An equipment tray in a model glider's fuselage overhangs its last screws, and its rear end needs a prop down to the belly. It carries about 3 N in a 4 g pull-up, plus landing knocks.

Zero is the tray's underside on the centreline. The tray is 3 mm thick with a slot 20.2 × 3.2 mm across it. Below, the fuselage's inner half-width is about 22.6 mm at 15.5 mm down, 20.2 at 18.5 and 16.6 at 21.5. A trough about 26 mm wide runs along the belly's middle. The blown wall varies by 0.3 mm. Cooling air and a thin three-core cable must pass from front to back. Tray and prop go in together through a hatch about 50 mm wide. One per glider, 20,000 gliders a year.

With only a few newtons to carry, a flat plate is enough. I laser-cut it from 3 mm plywood: no tooling, light, and it glues well to the tray.

A 20 mm tab fills the tray's slot and ends flush with its top. The trough leaves nothing to stand on in the middle, so the plate rests on its lower corners. These are arcs that follow the belly from 15.5 to 21.5 mm below the tray, cut about 0.4 mm inside the wall so that a thick-walled fuselage still lets it in; with a nominal wall the tray dips by about that much before the plate bears. Between them the bottom edge is straight and bridges the trough.

At its widest the plate is about 44 mm, so it passes the hatch. A rounded slot, 30 × 11 mm, lets air and cable through, with 5 mm of wood left above it and 5.5 below.

The part in CadQuery (millimetres):

```python
"""Former. x runs across, y up and z through the plate; the tray's underside, the brief's zero, lies at y = -13.5."""

import cadquery as cq

WALL = 1.2  # even from nose to tail, by the parison's wall programme
HULL = [  # station, half width, top, bottom, height of the widest line, fullness
    (41, 21.3, 21.3, -21.3, 0, 2.0),
    (65, 23.8, 33, -33, -1, 2.2),
    (85, 25.3, 41, -38, -2, 2.35),
    (110, 26.8, 48, -41, -3, 2.45),
    (150, 28.5, 56, -42, -3, 2.5),
    (200, 29.5, 60, -42, -3, 2.5),
    (250, 30, 61, -40, -2, 2.5),
    (300, 30, 58, -37.5, 0, 2.5),
    (330, 29.5, 55, -36, 0, 2.5),
    (400, 27.8, 46, -33, 0, 2.5),
    (470, 25, 36, -30, 0, 2.5),
    (550, 21.3, 26, -28, -1, 2.5),
    (650, 17, 17.5, -26, -4, 2.5),
    (750, 14, 13.5, -25, -6, 2.5),
    (800, 12.6, 12.5, -24.5, -6, 2.5),
    (858, 12.4, 12, -24, -6, 2.5),
    (882, 16.7, 12, -23.5, -1, 2.1),
    (936, 16.7, 11, -23, -1, 2.1),
    (962, 9, 8, -21, -4, 2.0),
]
TRAY_SCREWS = [(98, -17), (141, -17), (212, -17)]
PLY = 3
BLOCK_HIGH = 7
TRAY_Z = TRAY_SCREWS[0][1] + BLOCK_HIGH / 2
TRAY_TOP = TRAY_Z + PLY
TRAY_HALF = (19, 21.5)
FORMER_Y = 246
WALL_PLAY = 0.3  # for the scatter of the blown wall


def row_at(table, s):
    """The values at s on curves that pass through the table's rows and never overshoot them."""
    rates = [[(v - u) / (b[0] - a[0]) for u, v in zip(a[1:], b[1:])] for a, b in zip(table, table[1:])]
    slopes = [rates[0], *([2 * p * q / (p + q) if p * q > 0 else 0 for p, q in zip(a, b)] for a, b in zip(rates, rates[1:])), rates[-1]]
    k = max(0, min(len(table) - 2, sum(row[0] <= s for row in table) - 1))
    h = table[k + 1][0] - table[k][0]
    t = (s - table[k][0]) / h
    return [(1 + 2 * t) * (1 - t) ** 2 * a + t * (1 - t) ** 2 * h * p + t * t * (3 - 2 * t) * b + t * t * (t - 1) * h * q
            for a, b, p, q in zip(table[k][1:], table[k + 1][1:], slopes[k], slopes[k + 1])]


def hull_width(y, z, inset=0.0):
    """Half the fuselage's width at a station and height."""
    half, top, bottom, mid, n = row_at(HULL, y)
    high = (top - mid if z > mid else mid - bottom) - inset
    return (half - inset) * max(1 - (abs(z - mid) / high) ** n, 0) ** (1 / n)


FORMER_TAB = 20

side = [(round(min(hull_width(FORMER_Y + s, z, WALL + WALL_PLAY) for s in (-2, 2)), 1), z) for z in (-35, -32, -29)]

former = (
    cq.Workplane("XY")
    .moveTo(*side[0])
    .threePointArc(side[1], side[2])
    .lineTo(TRAY_HALF[1], TRAY_Z)
    .lineTo(FORMER_TAB / 2, TRAY_Z)
    .lineTo(FORMER_TAB / 2, TRAY_TOP)
    .lineTo(0, TRAY_TOP)
    .lineTo(0, side[0][1])
    .close()
    .extrude(PLY)
    .mirror("YZ", union=True)
    .cut(cq.Workplane("XY").center(0, -24).slot2D(30, 11).extrude(PLY))  # cooling air
)

result = former
```
